A robot's forearm rolls in a crossed roller bearing at the front of an aluminium housing. This ring holds the bearing in and carries the shaft seal. The datum is the bearing's front face, with z forward.

- Bearing: 80 × 120 × 16 mm. Only its outer ring, from 107 to 120 mm across, may be clamped; the inner one turns.
- Housing: bored 120 mm; its front face is at z = 6 and is 146 mm across, with eight M5 threads, 13 mm deep, on a 133 mm circle.
- The turning sleeve is 90 mm across. The seal on it is 90 × 110 × 8 mm and must be pressed in from the front.
- The forearm's root turns at z = 18. Nothing fixed may touch it.
- Tilting moment on the bearing: 110 N m at rest, up to 600 N m in a crash.
- Oil mist outside, grease inside. 3,000 a year.

The screws must press on the bearing and not on the housing. The spigot is therefore 6.3 mm long where the housing leaves 6, so the flange stands 0.3 mm off and all the clamping force reaches the outer ring.

The ring is turned from 6061-T6 tube. Its flange is 146 mm across, flush with the housing, and ends at z = 16, 2 mm short of the forearm. The spigot is 119.84 mm across, an easy fit in the bore, since the bearing is centred by the housing itself.

The seal sits in a 110 mm seat, 8 mm deep, against a ledge of 106 mm that stays clear of the inner ring.

Eight M5 heads are sunk 5.5 mm, which keeps them out of the forearm's way. In a crash the most loaded screw sees 4 × 600 / (8 × 0.133) = 2.3 kN, well under its preload. The 0.3 mm slit lets oil mist in to the spigot, where only the bare joint with the outer ring would keep it from the grease. The spigot therefore has a groove 2 mm wide and 117.6 mm across at the floor, with its middle at z = 3, for an O-ring of 117.5 × 1.5 mm; the bore squeezes the cord by 0.3 mm, or 20%. Before it enters, the O-ring stands 0.3 mm proud of the bore all round, so a 0.5 mm chamfer at the bore's mouth is asked of the housing's designer.

The part in FreeCAD (millimetres):

```python
"""Roll retainer. z runs forward along the roll axis; the bearing's front face, the brief's datum, is at z = 206."""

import math
import FreeCAD as App
import Part
from FreeCAD import Vector

LEAD_IN = 0.5  # chamfer of seats and spigots
WIDE_SLIP = 0.16
NIP = 0.3
CLEARANCE = {3: 3.4, 4: 4.5, 5: 5.5, 6: 6.6, 8: 9, 10: 11}
CAP_HEAD = {3: (5.5, 2.5), 4: (7, 3), 5: (8.5, 4), 6: (10, 5), 8: (13, 6), 10: (16, 8), 20: (30, 17)}  # ISO 4762: across, key
ROLL_BEARING_OD, ROLL_BEARING_WIDTH = 120, 16
ROLL_SEAL_OD, ROLL_SEAL_WIDTH = 110, 8
SPIGOT_GROOVE = (2.4, 2)  # for an O-ring with a cord of 1.5: under the bore, and wide
BARREL_R = 73
BARREL_FRONT = 212
R_BEARING_X = 190
R_RETAINER_T = 10
R_RETAINER_PCD = 133


def polar(r, angle):
    return r * math.cos(math.radians(angle)), r * math.sin(math.radians(angle))


def revolved(points):
    """A solid about z from (radius, z) corners."""
    corners = [Vector(r, 0, z) for r, z in points]
    face = Part.Face(Part.makePolygon(corners + corners[:1]))
    return face.revolve(Vector(0, 0, 0), Vector(0, 0, 1), 360)


R_CLAMP_X = R_BEARING_X + ROLL_BEARING_WIDTH
R_RETAINER_END = BARREL_FRONT + R_RETAINER_T

spigot_r = (ROLL_BEARING_OD - WIDE_SLIP) / 2
flange_z = BARREL_FRONT + NIP
seal_r = ROLL_SEAL_OD / 2
seal_z = R_RETAINER_END - ROLL_SEAL_WIDTH
bore_r = (ROLL_SEAL_OD - 4) / 2

# the O-ring's groove: the bore that it seals, and its middle
under, wide = SPIGOT_GROOVE
groove_r = (ROLL_BEARING_OD - under) / 2
groove_z = R_CLAMP_X + 3

outside = [
    (spigot_r - LEAD_IN, R_CLAMP_X),
    (spigot_r, R_CLAMP_X + LEAD_IN),
    (spigot_r, groove_z - wide / 2),
    (groove_r, groove_z - wide / 2),
    (groove_r, groove_z + wide / 2),
    (spigot_r, groove_z + wide / 2),
    (spigot_r, flange_z),
    (BARREL_R - LEAD_IN, flange_z),
    (BARREL_R, flange_z + LEAD_IN),
    (BARREL_R, R_RETAINER_END - LEAD_IN),
    (BARREL_R - LEAD_IN, R_RETAINER_END),
]
inside = [
    (bore_r + LEAD_IN, R_CLAMP_X),
    (bore_r, R_CLAMP_X + LEAD_IN),
    (bore_r, seal_z - LEAD_IN),
    (bore_r + LEAD_IN, seal_z),
    (seal_r, seal_z),
    (seal_r, R_RETAINER_END - LEAD_IN),
    (seal_r + LEAD_IN, R_RETAINER_END),
]
retainer = revolved(outside + inside[::-1])

# counterbored holes for the cap screws
screw = 5
cuts = []
for k in range(8):
    x, y = polar(R_RETAINER_PCD / 2, 22.5 + k * 360 / 8)
    top = Vector(x, y, R_RETAINER_END)
    down = Vector(0, 0, -1)
    head = Part.makeCylinder((CAP_HEAD[screw][0] + 1) / 2, 1.1 * screw, top, down)
    through = Part.makeCylinder(CLEARANCE[screw] / 2, R_RETAINER_T, top, down)
    cuts.append(head.fuse(through))

result = retainer.cut(cuts).removeSplitter()
Part.show(result)
```
